Between a gear motor and a cart's sprocket, this shaft carries 410 N m in a turn under full load and drives a 39-tooth gear of module 3 at 84 mm centres, whose face lies 22 to 56 mm outboard of the inboard face of a 20 mm bearing plate. From that same face, a needle bearing without an inner ring, 40 mm inside, fills the plate, a second one starts at 58 mm and is closed at 75.3, and inboard, between 1.1 and 29 mm, sits the driven gear, with a splined bore of 30 teeth, module 1, 25 degrees. Thrust washers 1 mm thick lie on both faces of the plate, the parts run in grease, and 240 are needed a year.

Centres of 84 mm and module 3 leave 17 teeth for this shaft. Their root is 43.5 mm across and the bearings run on 40, so a separate pinion would have a wall of only 1.75 mm. The teeth are therefore cut on the shaft itself.

The needles run straight on the steel. That calls for 16MnCr5, turned, hobbed and case-hardened, with both 40 mm tracks ground. The tapped end is left soft.

The teeth run from 21.1 to 57 mm, a little wider than the mating gear. Their inner end and the driven gear's hub meet the thrust washers with 0.2 mm of float in all. The outer end stops 0.5 mm short of the closed bearing.

The spline ends in a 12 mm relief for the hob, 27.3 mm across. That is the weakest place, and 410 N m puts 103 MPa of torsion there. A sharp corner between the relief and the 40 mm shoulder would multiply that stress and invite cracks in hardening, so a fillet of 1.25 mm eases it; the gear's bore has a 1 mm lead-in that clears it. Only a hob of up to 29 mm can run out before that shoulder. One of 50 mm needs 16.5 mm, so without a small hob the spline is shaped. An M8 thread in the end takes a screw and washer to hold the gear.

CAD program (CadQuery, mm):

```python
"""Layshaft. z = 0 is the drive plate's inboard face. Its teeth lie between two needle bearings, one in the plate and one in the side wall."""

import math
import cadquery as cq

HULL_Y = 290
WALL_T = 15
INNER_Y = HULL_Y - WALL_T
RUN_OUT = 12
SHAFT_FILLET = 1.25  # where the relief meets the shoulder; it lies within the lead-in of the gear's bore
LAY_SPLINE = (30, 1, 25, 0, 1, 0.25)
MODULE = 3
BACKLASH = 0.15
LAY_TEETH = 17
PLATE_Y, PLATE_T = 216, 20
LAY_BEARING, THRUST_WASHER = (40, 47, 20), (40, 60, 1)  # HN4020 in the plate, BK4020 in the wall, and AS4060
WALL_BEARING_Y, WALL_BEARING_DEPTH = INNER_Y - 1, 17.3  # its needles lie within the wall, and its closed end stands out of it
LAY_FACE, LAY_END, LAY_FLOAT = 57, WALL_BEARING_Y + WALL_BEARING_DEPTH - 0.5 - PLATE_Y, 0.2
LAY_GEAR_Y = 187
PITCH = {3: 0.5, 4: 0.7, 5: 0.8, 6: 1, 8: 1.25, 10: 1.5, 12: 1.75, 16: 2}
TAP_DRILL = {3: 2.5, 4: 3.3, 5: 4.2, 6: 5, 8: 6.8, 10: 8.5, 12: 10.2, 16: 14}
DRILL_POINT = 140
DEPTH = {"axle": 18, "layshaft": 17, "bell": 18, "belly": 12, "bar": 20, "swivel": 11, "retainer": 12}  # of blind threads


def polar(r, angle):
    return r * math.cos(math.radians(angle)), r * math.sin(math.radians(angle))


def turned(z, *points):
    """A turned piece whose section runs through (diameter, height above z)."""
    section = [(d / 2, h) for d, h in points]
    return cq.Workplane("XZ", origin=(0, 0, z)).polyline(section).close().revolve(360, (0, 0, 0), (0, 1, 0))


def drill_depth(d, depth):
    """Depth of the full tap drill under a blind thread."""
    return depth + 2 * PITCH[d]


def tapped(d, depth, z):
    """The room of a blind tapped hole that runs up from z."""
    core, floor = TAP_DRILL[d], drill_depth(d, depth)
    tip = floor + core / 2 / math.tan(math.radians(DRILL_POINT / 2))
    return turned(z, (0, 0), (d, 0), (d, depth), (core, depth), (core, floor), (0, tip))


def involute_outline(z, teeth, pitch_r, pressure, thickness, root_r, tip_r):
    """Teeth of that thickness on the pitch circle, with one on +x."""
    base_r = pitch_r * math.cos(math.radians(pressure))
    involute = lambda r: math.tan(math.acos(base_r / r)) - math.acos(base_r / r)
    half = lambda r: math.degrees(thickness / (2 * pitch_r) + involute(pitch_r) - involute(max(r, base_r)))
    start = max(base_r, root_r)
    radii = [start + (tip_r - start) * (k / 5) ** 1.5 for k in range(6)]
    step = 360 / teeth
    outline = cq.Workplane("XY", origin=(0, 0, z)).moveTo(*polar(root_r, -half(start)))
    for mid in (k * step for k in range(teeth)):
        rise = [polar(r, mid - half(r)) for r in radii]
        fall = [polar(r, mid + half(r)) for r in reversed(radii)]
        if start > root_r:
            outline = outline.lineTo(*rise[0])
        outline = (
            outline.spline(rise[1:], includeCurrent=True)
            .threePointArc(polar(tip_r, mid), fall[0])
            .spline(fall[1:], includeCurrent=True)
        )
        if start > root_r:
            outline = outline.lineTo(*polar(root_r, mid + half(start)))
        outline = outline.threePointArc(polar(root_r, mid + step / 2), polar(root_r, mid + step - half(start)))
    return outline.close()


def gear_outline(z, teeth):
    pitch_r = MODULE * teeth / 2
    return involute_outline(z, teeth, pitch_r, 20, math.pi * MODULE / 2 - BACKLASH, pitch_r - 1.25 * MODULE, pitch_r + MODULE)


def spline_sizes(size):
    """The diameters of a shaft's spline: its root and its tip."""
    teeth, module, _, shift, addendum, clearance = size
    return [module * (teeth + 2 * (shift + height)) for height in (-addendum - clearance, addendum)]


def spline_relief(size):
    return spline_sizes(size)[0] - 0.2


def spline_outline(z, size):
    (teeth, module, pressure, shift, *_), (root, tip) = size, spline_sizes(size)
    thickness = module * (math.pi / 2 + 2 * shift * math.tan(math.radians(pressure)))
    return involute_outline(z, teeth, module * teeth / 2, pressure, thickness, root / 2, tip / 2)


def spline_end(size, end, stop):
    """The splined end of a shaft, from z = end up to its relief at stop."""
    tip = spline_sizes(size)[1]
    chamfer = turned(end, (tip - 2, 0), (tip + 2, 0), (tip + 2, 2))
    return spline_outline(end, size).extrude(stop - end).cut(chamfer)


LAY_JOURNAL = LAY_BEARING[0] - 0.01
LAY_START, LAY_SHOULDER, LAY_TEETH_Z = LAY_GEAR_Y + 0.5 - PLATE_Y, -THRUST_WASHER[2] - LAY_FLOAT / 2, PLATE_T + THRUST_WASHER[2] + LAY_FLOAT / 2
LAY_STOP = LAY_SHOULDER - RUN_OUT

journal = (
    cq.Workplane("XY", origin=(0, 0, LAY_SHOULDER))
    .circle(LAY_JOURNAL / 2)
    .extrude(LAY_END - LAY_SHOULDER)
    .faces("<Z").edges().chamfer(0.3)
    .faces(">Z").edges().chamfer(1)
)
relief_r = spline_relief(LAY_SPLINE) / 2
relief = cq.Workplane("XY", origin=(0, 0, LAY_STOP)).circle(relief_r).extrude(RUN_OUT)

# the inside corner at the foot of the shoulder
corner = cq.selectors.BoxSelector(
    (-relief_r - 1, -relief_r - 1, LAY_SHOULDER - 0.1),
    (relief_r + 1, relief_r + 1, LAY_SHOULDER + 0.1),
    boundingbox=True,
)
shaft = journal.union(relief).edges(corner).fillet(SHAFT_FILLET)

shaft = (
    shaft.union(gear_outline(LAY_TEETH_Z, LAY_TEETH).extrude(LAY_FACE - LAY_TEETH_Z))
    .union(spline_end(LAY_SPLINE, LAY_START, LAY_STOP))
    .cut(tapped(8, DEPTH["layshaft"], LAY_START))
)

result = shaft
```
